- Holds one blade of a helicopter's tail rotor and lets it change pitch from -26 to +38 degrees while spinning at about 8,100 rpm.
- Datum: the rotor's shaft. Distances run out along the blade.
- Hub: a 4 mm stub, with its shoulder at 6.5 mm and its end at 21. Two 684 bearings (4 x 9 x 4) and a 4 x 9 x 4 thrust bearing run on it. Between the outer 684 and the thrust bearing lies a 6.5 x 9 x 0.5 mm shim, which touches only the 684's outer ring. The end screw's head reaches 24.
- Blade: root 5 mm thick and 11 wide, on an M3 bolt at 30. It pulls outward with 370 N.
- Control link: 3 mm thick, on a 2.5 x 8 mm pin parallel to the blade, 11 mm to one side and centred at 12. It pushes or pulls with 18 N.
- 600 a year.

The pull of 370 N at this speed, in a piece that should stay light, calls for 7075. The grip is milled standing from a block, with a bearing seat bored from each end.

The body is 13 mm in diameter, which leaves 2 mm round the 9 mm bearings. Between the seats stands a lip 2 mm thick. It passes the blade's pull through the outer bearing's outer ring and the shim to the thrust bearing, and shears with only 370/(π × 9 × 2) = 6.5 MPa.

The outer seat's bore runs on through the fork, so that the outer bearing and the thrust bearing go in from the blade's end. That thins the cheeks to about 1.3 mm at the bolt, where the pull bears with 46 MPa. The slot is 5.2 mm wide, so the root slips in and the bolt draws the cheeks onto it.

The pitch arm is part of the body. A 3.4 mm slot takes the link, and the pin is pressed in across it.

The part in FreeCAD (millimetres):

```python
"""Tail grip. z runs out along the blade from the shaft; the pitch arm is on +x. The blade's pull, 370 N, bears on the cheeks with 46 MPa."""

import math

import FreeCAD as App
import Part
from FreeCAD import Vector

X, Y, Z = Vector(1, 0, 0), Vector(0, 1, 0), Vector(0, 0, 1)
CLOSE_M3 = 3.1
LEAD_IN, PRESS = 0.3, 0.02
BEARINGS = {"683": (3, 7, 3), "684": (4, 9, 4), "685": (5, 11, 5), "688": (8, 16, 5), "MR117": (7, 11, 3), "MR148": (8, 14, 4),
            "6800": (10, 19, 5), "6801": (12, 21, 5), "6900": (10, 22, 6), "6702": (15, 21, 4), "6705": (25, 32, 4)}  # bore, outside, width
BOND = 0.02
FORK_PLAY = 0.2  # lets a blade's root in; its bolt then draws the cheeks onto it
TAIL_ARM = 11
TAIL_LINK_R = 12
TAIL_SEAT = BEARINGS["684"][1] + BOND
LINK_PIN = (2.5, 8)
LINK_SLOT = 3.4
TAIL_BOLT_R = 30
TAIL_ROOT = 5
TAIL_ROOT_R = 5.5
TAIL_GRIP_D, TAIL_GRIP_ROOT, TAIL_FORK, TAIL_FORK_START, TAIL_ARM_ROOT = 13, 6.5, 5.75, 23.5, 6


def boss(d, at, way, length):
    return Part.makeCylinder(d / 2, length, at, way)


def hole(shape, d, at, way, depth):
    return shape.cut(boss(d, at, way, depth))


def seat(shape, d, at, way, depth):
    """A bore with a lead-in."""
    shape = hole(shape, d, at, way, depth)
    return shape.cut(Part.makeCone(d / 2 + LEAD_IN, d / 2, LEAD_IN, at, way))


def block(xs, ys, zs):
    """A box between two x, two y and two z."""
    size = [abs(b - a) for a, b in (xs, ys, zs)]
    return Part.makeBox(*size, Vector(min(xs), min(ys), min(zs)))


def around(half):
    return -half, half


def arm_plan(r, half, fillet):
    """The round grip and its arm, with the corners between them filleted."""
    def other(p):
        return Vector(p.x, -p.y, p.z)

    centre = Vector(math.sqrt((r + fillet) ** 2 - (half + fillet) ** 2), half + fillet, 0)
    on_grip = centre * (r / (r + fillet))
    on_arm = Vector(centre.x, half, 0)
    middle = centre + ((on_grip + on_arm) * 0.5 - centre).normalize() * fillet
    tip = Vector(TAIL_ARM, half, 0)
    curves = [
        Part.Arc(on_grip, Vector(-r, 0, 0), other(on_grip)),
        Part.Arc(other(on_grip), other(middle), other(on_arm)),
        Part.LineSegment(other(on_arm), other(tip)),
        Part.Arc(other(tip), Vector(TAIL_ARM + half, 0, 0), tip),
        Part.LineSegment(tip, on_arm),
        Part.Arc(on_arm, middle, on_grip),
    ]
    return Part.Face(Part.Wire([c.toShape() for c in curves]))


arm_top, end = TAIL_LINK_R + LINK_PIN[1] / 2, TAIL_BOLT_R + TAIL_ROOT_R
plan = arm_plan(TAIL_GRIP_D / 2, 3, 3.2)
plan.translate(Z * TAIL_GRIP_ROOT)
grip = plan.extrude(Z * (arm_top - TAIL_GRIP_ROOT))
grip = grip.fuse(boss(TAIL_GRIP_D, Z * arm_top, Z, end - arm_top)).removeSplitter()
grip = grip.cut(block((TAIL_ARM_ROOT, 2 * TAIL_ARM), around(5), [TAIL_LINK_R + z for z in around(LINK_SLOT / 2)]))
grip = hole(grip, LINK_PIN[0] - PRESS, X * TAIL_ARM, Z, arm_top)
grip = hole(grip, 7, Vector(0, 0, 0), Z, end)
grip = seat(grip, TAIL_SEAT, Z * TAIL_GRIP_ROOT, Z, 4)
grip = hole(grip, TAIL_SEAT, Z * (TAIL_GRIP_ROOT + 6), Z, end)
grip = grip.cut(block(around(7), around((TAIL_ROOT + FORK_PLAY) / 2), (TAIL_FORK_START, end)))
for s in (-1, 1):
    grip = grip.cut(block(around(7), (s * TAIL_FORK, s * 7), (TAIL_BOLT_R - TAIL_ROOT_R, end)))
grip = hole(grip, CLOSE_M3, Vector(0, -TAIL_FORK, TAIL_BOLT_R), Y, 2 * TAIL_FORK)

result = grip
Part.show(result)
```
